A small plug brings power from a toy's battery box to its motor lead, and this is its lower half, 30,000 a year. Zero is the lid's top face, in the middle of four studs at x, y = ±4 mm, each 4.8 mm across and 1.7 mm high. Between the studs a ridge of the same height, from x = -1.15 to 2.65 and out to y = ±4.5, holds two contact pads at y = ±2. A key 1.2 mm wide runs from it toward +x, and on other units more studs may follow beyond x = 8. Sprung contact strips, 2.6 mm wide, reach down to the pads between x = -1.5 and 4.2. A flat lead, 5.2 x 1.3 mm, leaves toward +x under a cap that is welded on at z = 5.2. The lead flexes at every step of the vehicle. The plug must stay on, yet come off by hand, and fit one way only.

Grip on the studs holds the plug, so the skirt's inside width matters most. The studs measure 12.8 mm across their outer sides, and the skirt is 12.77 mm, so it touches each stud on two lines and squeezes a pair by 0.03 mm. I expect about 20 N to pull it off, to be tested. ABS is springy enough for this, and moulding holds the size.

The body is 15.8 mm square, two grid units less play. A keyway 1.6 mm wide opens toward +x only. Turned any other way, the plug stands on the key and makes no contact.

The floor has two windows for the contact strips, which stay inside the skirt, safe from knocks. A fingertip can still touch them there, as the skirt is 12.77 mm wide inside and only 1.8 mm deep, but once the plug is off the box they carry no power. Above it a hollow takes the contacts. A nose 8 mm wide runs out to x = 12 and supports the lead in a channel as deep as the lead is thick. Its underside is 2.4 mm up, clear of any further studs. Sharp edges at the channel's mouth would chafe the lead as it flexes, so those of its floor and sides at x = 12 are rounded to 0.5 mm. Along the floor the channel's corners have a radius of 0.3 mm, clear of the lead's round edges, so that the mouth's rounding runs on through them. The mouth's upper edge is the cap's, and I ask the cap's designer to round that to 0.5 mm too.

Side cores form four small dimples that give fingers a hold.

The model, in CadQuery:

```python
"""Plug body."""

import cadquery as cq

U = 8  # hole grid
STUD_HIGH = 1.7
STUD_GRIP = 4.77
LEAD_IN = 0.3
DRAFT = 0.6
CORE = 1.3  # one core of the flat lead
PLUG, PLUG_FLOOR, PLUG_HIGH, PLUG_WALL, PLUG_NOSE, PLUG_NOSE_WIDE = 15.8, 2.8, 5.2, 1.2, 12, 8
KEY = 1.2
CONTACT_Y = 2
STRIP_WIDE = 2.6
LEAF_ROOT = 4.2
UP = (True, True, False)
FORWARD = (False, True, False)


def rounded(length, width, radius):
    return cq.Sketch().rect(length, width).vertices().fillet(radius)


def drafted(x, length, width):
    return (
        cq.Workplane("XY", origin=(x, 0, PLUG_HIGH))
        .placeSketch(rounded(length, width, 0.4))
        .extrude(-PLUG_HIGH, taper=DRAFT)
    )


body = drafted(0, PLUG, PLUG).union(drafted(PLUG_NOSE / 2, PLUG_NOSE, PLUG_NOSE_WIDE))
body = body.cut(
    cq.Workplane(origin=(PLUG / 2, 0, 0)).box(PLUG, PLUG, PLUG_FLOOR - 0.4, centered=FORWARD)
)  # the nose clears the studs
body = body.cut(
    cq.Workplane(origin=(0, 0, PLUG_FLOOR))
    .box(PLUG - 2 * PLUG_WALL, PLUG - 2 * PLUG_WALL, PLUG_HIGH - PLUG_FLOOR, centered=UP)
)

# the lead's channel, its corners rounded along the floor
body = body.cut(
    cq.Workplane("YZ", origin=(0, 0, PLUG_HIGH))
    .placeSketch(rounded(4 * CORE + 0.2, 2 * CORE, 0.3))
    .extrude(PLUG_NOSE + 1)
)
mouth = cq.selectors.BoxSelector(
    (PLUG_NOSE - 0.1, -2 * CORE - 0.2, PLUG_HIGH - CORE - 0.1),
    (PLUG_NOSE + 0.1, 2 * CORE + 0.2, PLUG_HIGH + 0.1),
)
body = body.edges(mouth).fillet(0.5)  # the lead flexes over these edges

skirt, deep = U + STUD_GRIP, STUD_HIGH + 0.1  # its skirt grips each stud on two lines
body = body.cut(cq.Workplane().box(skirt, skirt, deep, centered=UP))
body = body.cut(
    cq.Workplane()
    .rect(skirt + 2 * LEAD_IN, skirt + 2 * LEAD_IN)
    .extrude(2 * LEAD_IN, taper=30)
)
body = body.cut(cq.Workplane().box(PLUG, KEY + 0.4, deep, centered=FORWARD))  # keyway
body = body.cut(
    cq.Workplane(origin=(-1.5, 0, 0))
    .pushPoints([(0, -CONTACT_Y), (0, CONTACT_Y)])
    .box(LEAF_ROOT + 1.5, STRIP_WIDE + 0.2, PLUG_FLOOR, centered=FORWARD)
)  # windows for the leaves
body = body.cut(
    cq.Workplane(origin=(0, 0, PLUG_FLOOR + 0.7))
    .rarray(7, PLUG, 2, 2)
    .box(1.6, 0.8, 1.2)
)  # finger dimples

result = body
```
